Behind the magazines of a microplate stacker, one wall carries the control board and two cam motors and shields the board from spills; 500 are needed a year. With x from the centreline and z from the bench, it stands on the base at z 14, meets the side plates at x ±75.5, z 34 and 122, supports the carrier's spine at z 109 (fixed from below at x -11 and 20), and lets cables pass near the floor and the carrier up to x ±67.4, z 132.5. Cam shafts of 7.94 mm pass freely at x ±73, z 151, with motor screws 14 mm above and below and M5 x 0.5 sensors at x ±59; their inward-pointing 3 mm flags must stop after 95° either way, at 8 mm radius, against 200 N mm. The board fixes at (0, 229), (±61, 190) and (±61, 290), and a cover with inner faces at x ±84.5, z 327.5 fixes at x ±73, z 227 and 317.

This is a flat wall with many holes, so I cut it by laser from 6061-T6, drill and tap it in a jig, and anodise it. The spine's screws set the 6 mm thickness: they run up inside the sill, and their 3.4 mm holes leave 1.3 mm on each side.

Below the sill the plate is open between two legs, for the cables and for a key to those screws. Above it, a gate of 137 x 25.5 mm clears the carrier by 1.1 mm at the sides and 2 mm on top. From z 120 up the plate widens to 168 mm and fills the cover with about 0.5 mm to spare.

The shaft holes are 9.4 mm, so the shafts do not rub. Each cam has two reamed holes for 3 mm stop pins. They sit at 117°, because flag and pin touch with their centres 3 mm apart, 22° early at 8 mm radius. The push is square to the flag, √(8² - 3²) = 7.4 mm from the shaft's axis, so a stalled motor pushes on a pin with 200 / 7.4 = 27 N.

The part in FreeCAD (millimetres):

```python
"""Rear bulkhead."""

import math

import FreeCAD as App
import Part
from FreeCAD import Vector

HOUSING_X = 80
SHEET = 1.5
COVER_X = 87
COVER_Z = 118
REAR_TOP = 330
GATE_X = 68.5  # half the width of the gate that the carrier runs back through
FLOOR_Z = 14
PLATE_T = 6
REAR_Y = 264
SILL_Z = 94.5
SPINE_Z = 109
OUTER_X = HOUSING_X - SHEET
EDGE_X = OUTER_X - PLATE_T / 2
BOARD_Z = 240
BOARD_HOLES = [(0, -11), *[(u, v) for u in (-61, 61) for v in (-50, 50)]]
CAM_X = 73
CAM_Z = 151
CAM_SWING, CAM_FLAG_R, CAM_STOP_R = 95, 14, 8
RAIL_TOP = 132.5
BACK = Vector(0, 1, 0)
SIDES, PRESS = (1, -1), 0.02

STOP_ANGLE = math.radians(CAM_SWING) + math.asin(3 / CAM_STOP_R)
CAM_STOPS = [(s * (CAM_X - CAM_STOP_R * math.cos(STOP_ANGLE)), CAM_Z + k * CAM_STOP_R * math.sin(STOP_ANGLE))
             for s in SIDES for k in SIDES]
PROBE_NUTS = [(s * (CAM_X - CAM_FLAG_R), CAM_Z) for s in SIDES]
CLEARANCE = {3: 3.4, 4.2: 4.5}


def bore(places, d):
    """Holes through the plate, at x and z."""
    return [Part.makeCylinder(d / 2, PLATE_T, Vector(x, REAR_Y, z), BACK) for x, z in places]


def outline(*corners):
    """A plate with square corners; a corner's third number is its radius."""
    points = [Vector(c[0], REAR_Y, c[1]) for c in corners]
    bends = []
    for i, corner in enumerate(corners):
        p = points[i]
        r = corner[2] if len(corner) == 3 else 0
        a = (points[i - 1] - p).normalize() * r
        b = (points[(i + 1) % len(points)] - p).normalize() * r
        bends.append((r, p + a, p + (a + b) * (1 - math.sqrt(0.5)), p + b))
    edges = []
    for i, (r, start, middle, end) in enumerate(bends):
        edges.append(Part.LineSegment(bends[i - 1][3], start).toShape())
        if r:
            edges.append(Part.Arc(start, middle, end).toShape())
    return Part.Face(Part.Wire(edges)).extrude(BACK * PLATE_T)


def both_halves(*half):
    return [*half, *[(-c[0], *c[1:]) for c in reversed(half)]]


plate = outline(*both_halves((62, SILL_Z, 6), (62, FLOOR_Z), (OUTER_X, FLOOR_Z), (OUTER_X, COVER_Z + 2),
                             (COVER_X - 3, COVER_Z + 2), (COVER_X - 3, REAR_TOP - 3, 2)))
gate = outline(*both_halves((GATE_X, SPINE_Z, 1), (GATE_X, RAIL_TOP + 2, 1)))

holes = [
    # cam shafts
    *bore([(s * CAM_X, CAM_Z) for s in SIDES], 2 * 4.7),
    # rear bulkhead
    *bore([(s * EDGE_X, z) for s in SIDES for z in (34, 122)], CLEARANCE[3]),
    # rear cover
    *bore([(s * 73, z) for s in SIDES for z in (227, 317)], CLEARANCE[4.2]),
    # sills
    *[Part.makeCylinder(CLEARANCE[3] / 2, 20, Vector(x, REAR_Y + 3, SILL_Z)) for x in (-11, 20)],
    # cam motor
    *bore([(s * CAM_X, CAM_Z + k * 14) for s in SIDES for k in SIDES], 2.5),
    # board
    *bore([(u, BOARD_Z + v) for u, v in BOARD_HOLES], 3),
    *bore(CAM_STOPS, 3 - PRESS),
    *bore(PROBE_NUTS, 5),
]

result = plate.cut([gate, *holes])
Part.show(result)
```
